- Last gear of a toy car's wheel drive; it turns the axle and keeps it in place lengthwise.
- Axle: 5 mm steel, knurled where the gear sits.
- Datum: the inner face of the outer bush, measured inward. The inner bush's face is at 12.3 mm; both flanges are 9.6 mm across.
- Driving pinion: 12 teeth, module 0.6, 20 degrees, shift +0.3, at 14.4 mm from the axle, from 0.15 to 5.15 mm.
- From 5.15 to 8.65 mm, a neighbouring wheel leaves a radius of only 4.55 mm round the axle.
- 0.2 N m at stall, either way; 380 rpm.
- Greased, closed case.
- 240,000 a year.

The centre distance asks for 2 x 14.4 / 0.6 - 12 = 36 teeth, with a shift of -0.3 to match the pinion. Stall gives 0.2 / 0.0108 = 18.5 N at the teeth. Over a 4.5 mm face that is about 23 MPa, which moulded acetal bears.

A long hub does two jobs. It brings the gear to 12 mm, so it fills the space between the bushes with 0.3 mm of play and locates the axle without rings or washers. It also gives the press its length: the 4.92 mm bore grips the knurl over all 12 mm. The hub is 8.4 mm across at its end and passes the neighbouring wheel with just under 0.3 mm.

A ring-shaped recess, 2.5 mm deep, leaves a 2 mm web and a rim of about 1.5 mm under the teeth. Thick acetal there would shrink unevenly and pull the gear out of round.

The model, in FreeCAD:

```python
"""Output gear."""

import math
import FreeCAD as App
import Part
from FreeCAD import Vector

BOTH = (-1, 1)


def polar(radius, angle):
    return Vector(radius * math.cos(math.radians(angle)), radius * math.sin(math.radians(angle)), 0)


def slope(angle):
    return math.tan(math.radians(angle))


WALL = 2.0
FINE = 0.6
AXLE_D = 5
OUTPUT_WHEEL = (0.6, 36, -0.3)
PRESSURE_ANGLE, BACKLASH, FACES, FACE_GAP = 20, 0.12, (3.0, 3.5, 4.5), 0.5
THIRD_LAYER = FACES[0] + FACES[1] + 2 * FACE_GAP
STACK = THIRD_LAYER + FACES[2]


def peg(d, start, end, draft=FINE):
    """A round boss of diameter d at its end, wider toward its start by the draft."""
    length = end - start
    return Part.makeCone(d / 2 + length * slope(draft), d / 2, length, Vector(0, 0, start))


def rod(d, start, end):
    return Part.makeCylinder(d / 2, end - start, Vector(0, 0, start))


def turned(points):
    corners = [Vector(r, 0, z) for r, z in points]
    face = Part.Face(Part.makePolygon(corners + corners[:1]))
    return face.revolve(Vector(0, 0, 0), Vector(0, 0, 1), 360)


def gear_outline(gear):
    """Involute teeth with one tooth on +x. The backlash comes off the wheels."""
    module, count, shift = gear
    pitch_r, pressure = module * count / 2, math.radians(PRESSURE_ANGLE)
    base_r, root_r = pitch_r * math.cos(pressure), pitch_r + module * (shift - 1.25)
    tip_r = pitch_r + module * (shift + 1)
    thickness = module * (math.pi / 2 + 2 * shift * math.tan(pressure)) - BACKLASH

    def half(r):
        angle = math.acos(min(base_r / r, 1))
        return math.degrees(thickness / 2 / pitch_r + math.tan(pressure) - pressure - math.tan(angle) + angle)

    low = max(base_r, root_r)
    flank, pitch, edges = (low, (low + tip_r) / 2, tip_r), 360 / count, []
    for k in range(count):
        at = k * pitch
        following = at + pitch
        right, left = [[polar(r, at + s * half(r)) for r in flank] for s in BOTH]
        if low > root_r:
            edges.append(Part.LineSegment(polar(root_r, at - half(low)), right[0]).toShape())
        edges.append(Part.Arc(*right).toShape())
        edges.append(Part.LineSegment(right[-1], left[-1]).toShape())
        edges.append(Part.Arc(*reversed(left)).toShape())
        if low > root_r:
            edges.append(Part.LineSegment(left[0], polar(root_r, at + half(low))).toShape())
        edges.append(Part.Arc(*[polar(root_r, a) for a in (at + half(low), (at + following) / 2, following - half(low))]).toShape())
    return Part.Face(Part.Wire(edges))


gear = gear_outline(OUTPUT_WHEEL).extrude(Vector(0, 0, FACES[2]))
gear = gear.cut(turned([(4.4, -1), (4.4, 0), (4.6, FACES[2] - WALL), (8.2, FACES[2] - WALL), (8.4, 0), (8.4, -1)]))
gear = gear.fuse(peg(AXLE_D + 3.4, FACES[2], STACK)).removeSplitter()
gear = gear.cut(rod(AXLE_D - 0.08, -1, STACK + 1))

result = gear.removeSplitter()
Part.show(result)
```
